Small pneumatic valves are screwed onto narrow plastic blocks, and each screw needs a strong thread inside the block. 200,000 are needed a year.

Measured from the screw's axis:
- The screw is M2, tightened to 0.15 N m, and reaches 2 mm below the plastic roof that the nut pulls against. The roof has a 2.2 mm hole.
- The block's side face is 1.75 mm away on one side. Nothing may stand out past it.
- On the other side two vertical air passages, 3.6 mm in diameter, have their axes 3.5 mm across and 3.3 and 3.7 mm along, one each way. They must keep a wall.
- The nut can't be held with a tool while the screw turns.

A screw at 0.15 N m pulls about 375 N, so the nut has to spread that over the plastic. I make it a plate 6.6 x 3.5 mm, blanked from 2 mm mild steel strip, then drilled and tapped. Two millimetres gives five turns of M2 thread, all the screw can reach.

One long side is straight and lies flush with the block's side face. The other tapers towards both ends. A plain rectangle would put its corner 1.75 mm from a passage axis, inside the 1.8 mm radius. The taper leaves about 1 mm between steel and air.

What remains bears on some 15 mm² of roof, at about 25 MPa. The length also stops the plate turning in its pocket. The corners are rounded to 0.5 mm.

CAD program (CadQuery, mm):

```python
"""Valve nut. A screw at 0.15 N m draws it against 15 mm2 of a 2 mm roof, which the valve backs."""

import cadquery as cq

NUT_L = 6.6
NUT_W = 3.5
NUT_H = 2
NUT_R = 0.5
NUT = [(x, s * y) for s in (-1, 1) for x, y in ((-NUT_W / 2, NUT_L / 2), (0.3, NUT_L / 2), (NUT_W / 2, 0.8))[::-s]]


nut = (
    cq.Workplane("XY")
    .polyline(NUT)
    .close()
    .extrude(NUT_H)
    .edges("|Z")
    .fillet(NUT_R)
    .faces(">Z")
    .workplane(origin=(0, 0, 0))
    .hole(2)  # M2
)

result = nut
```
